- Supports the overhanging foot panel of a treatment couch.
- Datum: the rear face of the couch frame's cross rail, and the panel's underside.
- Frame: M6 × 30 screws come through the 20 mm rail, 15 and 49 mm below the panel.
- Panel: a flat laminate that overhangs 280 mm and is glued to the bracket.
- Load: someone leans on the panel's end with 500 N, shared by two brackets.
- Room: a thin shell hides the bracket. Its inside is 79 mm below the panel up to 98 mm out, and rises to 27 mm below it at 225 mm out.
- Number: two per couch, 500 a year.

A bracket for a glued panel needs a long flat top and depth at its root. A single profile cut from aluminium 6061-T6 plate gives both.

The top edge runs out 225 mm of the panel's 280 and is 15 mm wide for the glue. Underneath, the bracket is 64 mm deep for the first 90 mm, then slopes to 12 mm at the tip, which keeps it inside the rising shell.

The 15 mm thickness also lets M6 threads enter the root edge, with 4.5 mm of metal on each side.

At the root, 250 N × 280 mm = 70 N m. The section of 15 × 64 mm sees about 7 MPa. The upper screw, 49 mm above the lower edge, takes about 1.3 kN, and its 10 mm of thread holds that in aluminium.

CAD program (CadQuery, mm):

```python
"""Foot bracket, at its place along the couch and its height over the floor: the rail's rear face is y = -2610, the panel's underside is z = 1083,
and the bracket runs out toward -Y. Its middle is x = 0."""

import cadquery as cq

TOP_Z = 1103
TOP_THICK = 20
TOP_JOINTS = (-2890, -2612, -1668, -1198, -715)  # ends of the four panels

FOOT_SCREWS = [(0, 1034), (0, 1068)]

root, top = TOP_JOINTS[1] + 2, TOP_Z - TOP_THICK

bracket = (
    cq.Workplane("YZ")
    .polyline([(root, top - 64), (root, top), (root - 225, top), (root - 225, top - 12), (root - 90, top - 64)])
    .close()
    .extrude(7.5, both=True)
)
screw_holes = cq.Workplane("XZ", origin=(0, root, 0)).pushPoints(FOOT_SCREWS).circle(6 / 2).extrude(20)

result = bracket.cut(screw_holes)
```
